Computer and data radio need a shelf in the front of a survey drone. It spans two upright 3 mm plywood frames, whose facing surfaces stand 103 mm apart; you may have both cut to suit.

Datum: the centreline and the front frame's rear face, y aft. The computer is 58 x 76 mm, centred at x -27, y 47, with M3 threads in its underside at y 14 and 80. The radio is 38 x 62 mm, centred at x 32, y 47, threaded at y 21 and 73. Screws come from below. They weigh 110 and 50 g; allow 3 g. The computer gives off 10 W.

Two 6.3 mm main leads drop vertically past the rear frame, at x ±7, y 96.5. Other cables run along the sides beyond x ±62. The air is sometimes damp. Quantity: 80 a year.

The load is under 5 N, so weight and quick fitting matter more than strength. I take 3 mm plywood, laser-cut and varnished against damp, but for the bond faces. It can be bonded to the frames with the same glue line as the rest of a wooden skeleton.

The deck is 114 mm wide, which holds both boxes and stays clear of the side cables. Two 12 mm tabs at each end, 36 mm apart, go through slots in the frames and set its place without a jig.

Between the rear tabs a notch 24 mm wide and 15 mm deep lets the main leads drop through. They need 20.3 mm across, and their front edge lies about 5 mm behind the notch's end.

Under each box a window takes out weight and opens the case's underside to the air: 40 x 46 mm for the computer, 24 x 34 mm for the radio. Both stop short of the 3.4 mm screw holes, with 7 to 8 mm of wood left at each.

The part in CadQuery (millimetres):

```python
"""Front deck. The front frame's rear face, the brief's y 0, lies at y 253 here; z 0 is the deck's underside."""

import cadquery as cq

PLY = 3
LEG_FRAME_Y = 250
BAY_FRONT_Y = 356
SIDE_X = 54
FRONT_DECK_Z = -28
TAB_W = 12
DECK_TAB_X = 18
COMPUTER = ((58, 76, 24), (-27, 300, FRONT_DECK_Z + PLY), (0, 66))
RADIO = ((38, 62, 16), (32, 300, FRONT_DECK_Z + PLY), (0, 52))


def middle(span):
    return (span[0] + span[1]) / 2


def box_screws(box):
    _, (x, y, _), (dx, dy) = box
    return [(x + side * dx / 2, y + side * dy / 2) for side in (-1, 1)]


def deck(ys, width, windows=(), boxes=(), thick=PLY):
    """A flat deck between two frames, with two tabs into each."""
    centre = cq.Workplane("XY", origin=(0, middle(ys), 0))
    tabs = centre.rarray(2 * DECK_TAB_X, 1, 2, 1).rect(TAB_W, ys[1] - ys[0] + 2 * PLY).extrude(thick)
    part = centre.rect(width, ys[1] - ys[0]).extrude(thick).union(tabs)
    for x, y, w, h, r in windows:
        part = part.cut(cq.Workplane("XY", origin=(x, y, 0)).rect(w, h).extrude(thick).edges("|Z").fillet(r))
    screws = [point for box in boxes for point in box_screws(box)]
    return part.cut(cq.Workplane("XY").pushPoints(screws).circle(3.4 / 2).extrude(thick))


notch = (0, BAY_FRONT_Y, 2 * DECK_TAB_X - TAB_W, 30, 4)  # for the main leads

result = deck((LEG_FRAME_Y + PLY, BAY_FRONT_Y), 2 * (SIDE_X + PLY), [(*COMPUTER[1][:2], 40, 46, 8), (*RADIO[1][:2], 24, 34, 8), notch], [COMPUTER, RADIO])
```
